We bolt rubber feet under a frame of 19 x 1.2 mm steel tube. An M8 flange bolt passes down through the tube and the foot into a flange nut, tightened to 20 N m. Design the piece that keeps this bolt from crushing the tube.

Heights are from the floor. The tube's centre is at 29 mm. The nut's seat is at 15 mm, which leaves 4.5 mm under the tube for the rubber it holds. Bolt and nut flanges are 18 mm across. The piece is welded into the tube, which can be drilled to suit, and the weld bead stands up to 2.5 mm high. Wet ground, outdoors. Four per set, 200,000 a year.

The bolt's preload has to pass from flange to nut through steel, not through a 1.2 mm tube wall. A plain sleeve right through the tube does that.

The bore is 9 mm, for an M8 bolt with 1 mm of play. The outside is 13 mm, which leaves a 2 mm wall. At 20 N m the bolt pulls about 20,000 / (0.2 x 8) = 12,500 N; over the 69 mm² end that is 181 MPa, under the 235 MPa yield of S235. It also leaves 3 mm of the frame tube's width on each side.

Length is 4.5 + 19 + 3 = 26.5 mm. The lower end meets the nut at 15 mm, and the upper end lifts the bolt's flange clear of the weld bead.

It is sawn to length and tumbled, because a burr would spoil the seat under the bolt. The powder coat goes on after welding, with the frame. Both ends of the sleeve are masked for it, because a coat there would creep under the bolt's load and let the bolt slacken.

The model, in CadQuery:

```python
"""Foot sleeve. z = 0 is its lower end, 15 mm above the floor."""

import cadquery as cq

CLEAR = {3: 3.4, 4: 4.5, 5: 5.5, 6: 6.6, 8: 9}
TUBE_D = 19
FRAME_LOW = 29
FOOT_NUT_Z = 15
SLEEVE_D = 13
WELD_ROOM = 3  # bolt flange and foot stand clear of the bead round each foot sleeve
FOOT_SLEEVE_L = FRAME_LOW + TUBE_D / 2 + WELD_ROOM - FOOT_NUT_Z

d = SLEEVE_D
bore = CLEAR[8]
height = FOOT_SLEEVE_L

result = cq.Workplane("XY").circle(d / 2).circle(bore / 2).extrude(height)
```
